Under the base plate of a 52 kg indoor robot, two sprung wheels slide on upright guide rods. This part holds the rods' lower ends and guards the space round the wheels. Datum: the floor midway between the wheels; x along their axis, z up.

- Base plate: 5 mm thick, underside at z = 96, with four slots 12.3 long at x = ±38, their outer flanks at y = ±88.15.
- Four rods, 12 mm, at (±83, ±40). Shoulders at z = 33, pilots 8.95 x 1.7 below them, then M6 screws with heads and washers 5 mm high.
- Tyres 140 x 45 at x = ±132, axle at z = 70, moving 15 down and 10 up.
- Motors, with clamps 42 x 46 at x = ±83, come out downwards. Their plugs at (±22, -70) are undone by hand.
- End covers stand from x = ±163.
- Each wheel's rod pair pushes sideways with up to about 180 N.
- Nothing below z = 25. 300 a year.

The rods need a stiff floor at a fixed distance under the base plate, with large openings beside them. A trough of 2 mm DC01, laser cut and bent, does this without tooling. Its floor lies at z = 31 to 33, so the screw heads end at 26.

The walls stand 176 mm apart over their outsides, and four 12 mm tabs rise 4 mm into the plate's slots for welding. The trough is 322 mm long, which leaves 2 mm to each end cover.

The floor is cut away 148 mm wide under each tyre and 50 mm wide under each clamp, both open to the end, so that a motor drops straight out. A 90 x 60 mm opening lets a hand reach the plugs.

The four rod holes are 9 mm, only 0.05 over the pilots. Bending and welding would shift holes of that fit, and black paint, about 0.06 mm a side, would close them to 8.88, so they are reamed last, after painting, in a jig. At 90 N a rod, the pressure on the pilot is under 8 MPa, even with 0.3 mm of its length lost to a chamfer.

CAD program (build123d, mm):

```python
"""Drive box. The black trough under the base plate; the guide rods stand on its floor. Here z = 0 is the trough's underside, 31 mm above the ground."""

import math
from build123d import *

SKIRT_Z = 96
TAB = 12
PLATE_TAB = 4
BRACKET_T = 2
BOX_Z, BOX_X, BOX_Y = 31, 165, 88
BOX_TABS, BOX_HAND, BOX_HAND_Y = (-38, 38), (90, 60), -44
WHEEL_D, TYRE_W, WHEEL_X = 140, 45, 132
WHEEL_WAY = (TYRE_W + 9, WHEEL_D + 8)
AXLE_END = 60
GUIDE_X = 83
GUIDE_Y = 40
GUIDES = [(x, y) for x in (-GUIDE_X, GUIDE_X) for y in (-GUIDE_Y, GUIDE_Y)]
PILOT_HOLE = 9
CLAMP = (42, 46, 8)
UP = (Align.CENTER, Align.CENTER, Align.MIN)


def bent(points, t, r=None):
    """The section of a bent sheet: one face follows the points, the metal lies to their left, and every bend has the inside radius r."""
    points, r = [Vector(*p) for p in points], r or t
    ways = [(b - a).normalized() for a, b in zip(points, points[1:])]
    left = [Vector(-w.Y, w.X) for w in ways]
    edges = [Edge.make_line(points[i], points[i] + left[i] * t) for i in (0, -1)]
    for off in (0, t):
        last = points[0] + left[0] * off
        for k, corner in enumerate(points[1:-1]):
            turn = math.atan2(ways[k].cross(ways[k + 1]).Z, ways[k].dot(ways[k + 1]))
            back = (r + t if turn > 0 else r) * math.tan(abs(turn) / 2)
            start, end = corner - ways[k] * back + left[k] * off, corner + ways[k + 1] * back + left[k + 1] * off
            edges += [Edge.make_line(last, start), Edge.make_tangent_arc(start, ways[k], end)]
            last = end
        edges.append(Edge.make_line(last, points[-1] + left[-1] * off))
    return Face(Wire.combine(edges)[0])


high, half = SKIRT_Z - BOX_Z, BOX_X - 2 * BRACKET_T
with BuildPart() as part:
    extrude(Plane.YZ * bent([(-BOX_Y, high), (-BOX_Y, 0), (BOX_Y, 0), (BOX_Y, high)], BRACKET_T), half, both=True)
    with Locations([(x, s * (BOX_Y - BRACKET_T / 2), high) for x in BOX_TABS for s in (-1, 1)]):
        Box(TAB, BRACKET_T, PLATE_TAB, align=UP)
    with BuildSketch():  # from below the motor is unplugged, its clamp is undone, and it drops out
        with Locations((-half, 0), (half, 0)):
            RectangleRounded(2 * (half - WHEEL_X) + WHEEL_WAY[0], WHEEL_WAY[1], 4)
            RectangleRounded(2 * (half - AXLE_END + 3), CLAMP[1] + 4, 4)
        with Locations((0, BOX_HAND_Y)):
            RectangleRounded(*BOX_HAND, 12)
    extrude(amount=BRACKET_T, mode=Mode.SUBTRACT)
    with Locations(GUIDES):
        Hole(PILOT_HOLE / 2)

result = part.part
```
